This axle stands still and carries one driven wheel with its motor. Datum: the tyre's mid-plane, z outward.

- z -88 to -50: held in a bed 25 wide by a flat clamp 10 below the axis, which must also take the torque.
- z -46.5 to -39.5: lip seal for a 25 shaft.
- z -36 to -24 and 24 to 36: bearings 6005 and 6004. Both slide on, each toward a 0.5 shim and a shoulder; the inboard one has 0.1 end play.
- z -21 to -4: the stator's hub, bore 24, pressed on, with a key 8 x 7 x 16.
- A 7 mm cable enters at the inboard end and parts inside into six cores, each up to 2.4 mm thick. Five leave sideways between z 0 and 16; the sixth runs on to the sensor.
- z 37: a sensor sits on the end, with a spigot 11.9 across and 8 long.

Load: 500 N standing at z 0, three times that in a knock; 45 N·m of motor torque. Indoors, wet floors. 160 a year.

Nearly everything is round about one axis, so I turn the axle from heat-treated 42CrMo4 and grind the seats. In a square corner a grinding wheel leaves a radius that would hold the shims and the hub off their faces, so each of the three seats ends in a relief groove at its shoulder, 2 wide and 0.3 deep. A shim can drop 0.3 into its groove, but the 0.2 radius in the groove's corner lifts it again as the bearing presses it home, so it bears on its shoulder, about 0.1 low.

The diameters step down both ways from a 30 mm collar, so the inboard bearing slides on from one end and hub and outboard bearing from the other. The bearing seats are 24.98 and 19.98 to let the inner rings slide; the hub's seat is 24.04 for a press fit.

A 12 mm bore takes the cores and the sensor's spigot, and a 16 x 9 slot lets five of the cores out. The keyway is 4 deep, which leaves 2 mm over the bore. A flat 10 mm from the axis meets the clamp and stops the axle from turning. The seal can't pass the collar, so it has to go over this end, and the square step where the flat stops, 2.5 high, can cut its lip. The lip therefore rides over the step on a thin fitting sleeve, bore 25 and wall 0.2. At 25.4 across, the sleeve can't pass the inboard bearing, so it is pushed into the seal from the clamp's side before the axle comes through, and is drawn off over the clamped end once the axle is in place. It is a tool, and serves for every wheel.

The worst bending is at the clamp's edge: 500 N x 50 mm = 25 N·m. With bore and flat the section modulus there is about 1,250 mm³, so the stress is 20 MPa standing and 60 MPa in a knock. The relief grooves see at most 250 N from the outboard bearing x 54 mm = 13.5 N·m, about half as much. The keyway cuts into the hub's groove and leaves a section modulus of at least 900 mm³ there, so that is 15 MPa at most. The grooves' tight corners can treble it, to 45 MPa standing and 135 MPa in a knock, still far below this steel's yield point of over 600 MPa. The size comes from the bearings, not from strength.

CAD program (OpenSCAD, mm):

```openscad
// Axle.

$fn = 96;
eps = 0.01;

PRESS = 0.04;
SEAT = 0.02;
LEAD_IN = 0.5;
WHEEL_OFFSET = 125;
DRUM_FLOOR = -21;
BEARING_6005 = [25, 47, 12, 32];  // bore, outside, width, inner ring
INNER_BEARING_Z = -36;
OUTER_BEARING_Z = 24;
// shims are picked to suit: the outboard one sets the brake's air gap, the inboard one the end play
AXLE_SHIM = 0.5;
END_PLAY = 0.1;
CARRIER_WEB = [-9, -4];
AXLE_D = 24.95;
AXLE_START = -88;
AXLE_END = 37;
AXLE_BORE = 12;
AXLE_FLAT = 10;
CARRIER_SEAT = 24;
AXLE_KEY_Z = -12.5;
LEAD_SLOT_Z = 8;
LEAD_SLOT = [16, 9];
KEY_8 = [7, 16, 4];  // DIN 6885, 8 wide: height, length, depth in the shaft
CARRIER_OUT = 75;
RELIEF = [2, 0.3, 0.2];  // grooves at the ends of ground seats: width, depth, radius in the corner

function reverse(points) = [for (i = [len(points) - 1 : -1 : 0]) points[i]];

// The end of a ground seat, with a groove at its shoulder for the grinding wheel's corner; way points from the shoulder along the seat.
function relief(r, shoulder, way) =
    let (width = RELIEF[0], depth = RELIEF[1], corner = RELIEF[2])
    [
        [r, shoulder + way * width],
        [r - depth, shoulder + way * width],
        for (a = [0 : 15 : 90])
            [r - depth + corner * (1 - cos(a)), shoulder + way * corner * (1 - sin(a))]
    ];

// A slot with its length along z, cut along x from start to end.
module slot(length, width, z, start, end) {
    translate([start, 0, z])
        rotate([90, 0, 90])
            linear_extrude(end - start)
                hull()
                    for (side = [-1, 1])
                        translate([0, side * (length - width) / 2])
                            circle(d = width);
}

// A closed keyway on the +x side of a shaft along z.
module keyseat(width, key, shaft_d, z) {
    slot(key[1], width, z, shaft_d / 2 - key[2], shaft_d);
}

INBOARD_TOP = INNER_BEARING_Z + BEARING_6005[2];
AXLE_COLLAR = INBOARD_TOP + END_PLAY + AXLE_SHIM;
AXLE_SHOULDER = OUTER_BEARING_Z - AXLE_SHIM;
AXLE_IN = [
    [AXLE_D / 2 - 1, AXLE_START],
    [AXLE_D / 2, AXLE_START + 2.5],
    [AXLE_D / 2, INNER_BEARING_Z - 1],
    [12.5 - SEAT / 2, INNER_BEARING_Z - 0.5],
    each relief(12.5 - SEAT / 2, AXLE_COLLAR, -1),
    [15, AXLE_COLLAR]
];
AXLE_OUT = [
    [10 - LEAD_IN, AXLE_END],
    [10 - SEAT / 2, AXLE_END - 1],
    each relief(10 - SEAT / 2, AXLE_SHOULDER, 1),
    [CARRIER_SEAT / 2 - 0.2, AXLE_SHOULDER],
    [CARRIER_SEAT / 2 - 0.2, CARRIER_WEB[1] + 1],
    [(CARRIER_SEAT + PRESS) / 2, CARRIER_WEB[1]],
    each relief((CARRIER_SEAT + PRESS) / 2, DRUM_FLOOR, 1),
    [15, DRUM_FLOOR]
];
AXLE_FLAT_END = CARRIER_OUT - WHEEL_OFFSET + 0.5;

difference() {
    rotate_extrude()
        polygon([
            [AXLE_BORE / 2, AXLE_START],
            each AXLE_IN,
            each reverse(AXLE_OUT),
            [AXLE_BORE / 2, AXLE_END]
        ]);

    // the clamp bears here and takes the torque; a fitting sleeve carries the seal's lip over the step
    translate([AXLE_FLAT, -AXLE_D, AXLE_START - eps])
        cube([AXLE_D - AXLE_FLAT, 2 * AXLE_D, AXLE_FLAT_END - AXLE_START + eps]);

    keyseat(8, KEY_8, CARRIER_SEAT, AXLE_KEY_Z);

    // motor and brake leads enter the bore
    slot(LEAD_SLOT[0], LEAD_SLOT[1], LEAD_SLOT_Z, 0, AXLE_D);
}
```
